- One of four fixed legs of a 17.6 kg drone. It joins a skid to the belly and springs on landing.
- Datum: the skid's axis at the foot. All heights lie in the leg's plane, which leans 5.4 degrees from vertical.
- Foot: a socket of 16.3 mm bore, from height 9 to 27 mm, pointing up.
- Top: level, at height 310.9 mm. A clamp of 16.05 mm bore and 24 mm length is centred 288 mm inboard.
- Beyond the clamp, a sleeve of 16.1 mm bore reaches the aircraft's middle, 348 mm inboard, where the opposite leg also ends.
- Worst load: 410 N upward at the foot, in a touchdown at 1.2 m/s. No lasting bend.
- Outdoors; 400 a year.

The clamp is where this leg would fail. From the foot to its centre the lever is 288 mm, so the moment is 118 N m. A 16 x 2 tube has a section modulus of 275 mm³ and sees 429 MPa. That calls for 7075-T6, which yields at 503; 6061-T6, at about 275, would stay bent.

So strong a temper cracks in a tight bend. The leg therefore turns in one quarter circle of 275 mm radius, which stretches the outer fibre by only 8 / 275 = 2.9%. The curve also springs: about 20 mm at full load.

Both ends are straight. The foot has 27 mm, enough to fill its socket. The top has 72.5 mm, which passes the clamp and stops 0.5 mm short of the middle, so the two legs never butt.

The part in CadQuery (millimetres):

```python
"""Leg."""

import math
import cadquery as cq

SKID_Z = 7.5
LEG_D, LEG_WALL, LEG_R, LEG_TOP_Z, LEG_TOP_Y, LEG_FOOT_Y = 16, 2, 275, 317, 101, 130
LEG_RISE = math.hypot(LEG_FOOT_Y - LEG_TOP_Y, LEG_TOP_Z - SKID_Z)
LEG_START, LEG_GRIP = 9, 72.5  # its foot above the skid's axis; its straight upper end, which reaches the middle of the belly

path = (
    cq.Workplane("XZ")
    .moveTo(0, LEG_START)
    .lineTo(0, LEG_RISE - LEG_R)
    .tangentArcPoint((-LEG_R, LEG_R), relative=True)
    .lineTo(-LEG_R - LEG_GRIP, LEG_RISE)
)

leg = (
    cq.Workplane("XY")
    .workplane(offset=LEG_START)
    .circle(LEG_D / 2)
    .circle(LEG_D / 2 - LEG_WALL)
    .sweep(path)
)

result = leg
```
